- Carries a wet cloth under the rear of a floor robot and spreads water to both halves of it. Clips on and off by hand.
- Datum: robot centre, floor z 0, y forward; mm.
- Above: water container, underside z 12; robot's belly z 9, open under the container across x ±83, behind y −46.5, and notched forward to y −44.7 at x ±70.5, 10 wide. Pump outlet at (−78.5, −57.5).
- Container's sockets: 4.1 across, 6 deep, at (±45, −122).
- Recesses in its front wall, y −47: x ±70.5, 8.8 wide, 0.7 deep, z 19 to 22.6, with free space ahead to y −44.7.
- Rear wall's lower skirt: inner edge at radius 152.3, upper face about z 13.5.
- Cloth: 5 thick, pressed to 4.5 by the floor; three fastening tapes, 125 × 20, at (±68, −67) and (0, −125).
- Room: radius 163, nothing ahead of y −40.
- Must ride over rugs and 20 mm sills.
- 100,000 a year.

Only 4.5 mm lies between the cloth and the belly, so the plate is a 2.5 mm deck with a low rim and 1.3 mm ribs. ABS stands water and flexes enough for clips.

A bare cloth edge would catch on rugs. The front edge slopes from 6.6 mm down to 1.5 mm above the floor and covers it.

Water arrives at the far left. A walled gutter takes it to the middle first, then equally far to two 2 mm holes at (±50, −82), so both halves get the same path. Its walls rise to the container's underside.

Two pegs locate the plate. Two front clips hook into the wall's recesses. A third at the rear rides over the skirt with a 0.7 mm barb, and lets go when the rim is pulled, at an estimated 15 N, to be tested. The clips taper by 3 degrees, and windows under the barbs let the mould form them without slides.

The tapes lie in shallow pockets, with the deck thickened above them.

The part in CadQuery (millimetres):

```python
"""Mop plate. Clips on by hand, and comes off for dry floors and carpets."""

import math

import cadquery as cq

WALL = 2
SHELL = 2.5
PLATE = 3
DRAFT, SHUT_OFF = 0.6, 3  # lean of the walls, and of the edges along which the mould's halves meet
BELLY_Z = 9  # ground clearance
FLOOR_Z = BELLY_Z + PLATE
BIN_FRONT = -46.5
BIN_R = 152
PUMP = (-78.5, -57.5)
MOP_R, MOP_FRONT, MOP_Z, MOP_PAD_T = 158, -45, 4.5, 5  # the floor presses the pad down to MOP_Z
MOP_TOP, MOP_NOSE_Z, MOP_LIP_Y, MOP_LIP_Z = BELLY_Z - 0.6, 6.6, -55.5, 1.5  # a sloping lip covers the pad's front edge
MOP_PEG, MOP_PEG_D, MOP_CLIP_X, MOP_CLIP_W, MOP_CLIP_Z = (45, -122), 3.8, 70.5, 8, 19
DRIP, TAPES, TAPE_L, TAPE_W, TAPE_T = (50, -82), [(68, -67), (-68, -67), (0, -125)], 125, 20, 0.5


def pair(*places):
    """The places on the right, each followed by its twin on the left."""
    return [(side * x, y) for x, y in places for side in (1, -1)]


def level(z):
    return cq.Workplane("XY", origin=(0, 0, z))


def span(x0, x1, y0, y1, start, end, angle=0):
    """A block from height start to end. It narrows toward the end by the draft angle."""
    return (
        level(start)
        .center((x0 + x1) / 2, (y0 + y1) / 2)
        .rect(abs(x1 - x0), abs(y1 - y0))
        .extrude(end - start, taper=angle)
    )


def mop_outline(inset=0.0, front=MOP_FRONT):
    edge = front - inset
    return (
        cq.Sketch()
        .circle(MOP_R - inset)
        .push([(0, (edge - 180) / 2)])
        .rect(360, edge + 180, mode="i")
        .reset()
        .vertices()
        .fillet(8 - inset)
    )


def tape_pads(margin, radius, start, end, angle=0):
    outline = cq.Sketch().rect(TAPE_L + margin, TAPE_W + margin).vertices().fillet(radius)
    pad = level(start).placeSketch(outline).extrude(end - start, taper=angle).val()
    return cq.Workplane("XY").pushPoints(TAPES).eachpoint(lambda loc: pad.moved(loc))


def channels(grow, start, end):
    """From the pump to the middle, and from there to both holes."""
    feed, (drip_x, drip_y) = PUMP[1], DRIP
    return (
        span(PUMP[0] - grow, grow, feed - grow, feed + grow, start, end, DRAFT)
        .union(span(-grow, grow, drip_y, feed, start, end, DRAFT))
        .union(span(-drip_x - grow, drip_x + grow, drip_y - grow, drip_y + grow, start, end, DRAFT))
    )


def mop_clips():
    """Each clip's x, its profile in y and z, the y of its window and the height of its barb.
    Two hook into the container's front wall. The third rides over the skirt of the container's rear wall, and lets go when the rear rim is pulled, at an estimated 15 N."""
    y, z, r, deck = BIN_FRONT, MOP_CLIP_Z + 0.1, -BIN_R, MOP_Z + SHELL
    hook = [(y - 0.1, deck), (MOP_FRONT - 0.1, deck), (y + 0.9, z + 3), (y + 0.2, z + 3), (y - 1, z + 0.5), (y - 1, z), (y - 0.25, z)]
    rider = [(r + 0.2, deck), (r + 1.3, deck), (r + 1.1, 17), (r + 0.3, 17), (r - 1, 14.7), (r - 1, 14.4), (r + 0.1, 13.2)]
    return [(MOP_CLIP_X, hook, y - 0.1, z), (-MOP_CLIP_X, hook, y - 0.1, z), (0, rider, r + 0.2, 14.4)]


def clip_window(x, y, start, end, grow=0.0, angle=0):
    return span(x - MOP_CLIP_W / 2, x + MOP_CLIP_W / 2, y - 2, y + grow, start, end, angle)


def barb_room(x, y, z):
    """The room under a barb. It narrows upward with its clip."""
    return clip_window(x, y, MOP_Z + SHELL, z, 0.7, SHUT_OFF)


deck = MOP_Z + SHELL
rib_h = MOP_TOP - deck

plate = level(MOP_TOP).placeSketch(mop_outline()).extrude(MOP_LIP_Z - MOP_TOP, taper=DRAFT)
plate = plate.cut(
    cq.Workplane("YZ")
    .polyline([(MOP_FRONT, MOP_NOSE_Z), (MOP_LIP_Y + WALL, MOP_LIP_Z), (MOP_FRONT, MOP_LIP_Z)])
    .close()
    .extrude(MOP_R, both=True)
)
plate = plate.cut(span(-180, 180, -180, MOP_LIP_Y, MOP_LIP_Z, MOP_Z, DRAFT))
plate = plate.cut(level(deck).placeSketch(mop_outline(1.6, MOP_FRONT - 0.8)).extrude(rib_h))
plate = plate.cut(
    level(deck).center(0, MOP_LIP_Y + 3.7).rect(2 * MOP_R - 30, 3).extrude(MOP_Z + 0.6 - deck, taper=DRAFT)
)  # cores the lip
plate = plate.union(level(deck).pushPoints(pair((20, -100), (60, -100))).rect(1.3, 29).extrude(rib_h))
plate = plate.union(level(deck).center(0, -95).rect(220, 1.3).extrude(rib_h))
plate = plate.union(tape_pads(4, 4, deck, MOP_TOP))

# takes the pump's water to the middle, and from there to both holes
flare = (FLOOR_Z - deck) * math.tan(math.radians(DRAFT))
gutter = channels(4, deck, FLOOR_Z).cut(channels(2.5 + flare, FLOOR_Z, deck))
plate = plate.union(gutter)

pegs = pair(MOP_PEG)
plate = plate.union(level(deck).pushPoints(pegs).circle(7 / 2).extrude(FLOOR_Z - deck, taper=DRAFT))
plate = plate.union(level(FLOOR_Z).pushPoints(pegs).circle(MOP_PEG_D / 2).extrude(5, taper=DRAFT))
plate = plate.cut(level(MOP_Z).pushPoints(pegs).circle(3.4 / 2).extrude(FLOOR_Z - WALL - MOP_Z, taper=DRAFT))

for x, profile, y, z in mop_clips():
    plate = plate.cut(clip_window(x, y, MOP_LIP_Z, deck))
    plate = plate.cut(barb_room(x, y, z))
    clip = (
        cq.Workplane("YZ", origin=(x, 0, 0))
        .polyline(profile)
        .close()
        .extrude(MOP_CLIP_W, both=True)
        .intersect(level(deck).center(x, y).rect(MOP_CLIP_W, 20).extrude(30 - deck, taper=SHUT_OFF))
    )
    plate = plate.union(clip)

plate = plate.cut(tape_pads(1, 3, MOP_Z, MOP_PAD_T + 2 * TAPE_T, DRAFT))
plate = plate.cut(level(MOP_Z).pushPoints(pair(DRIP)).circle(2 / 2).extrude(deck - MOP_Z))

result = plate
```
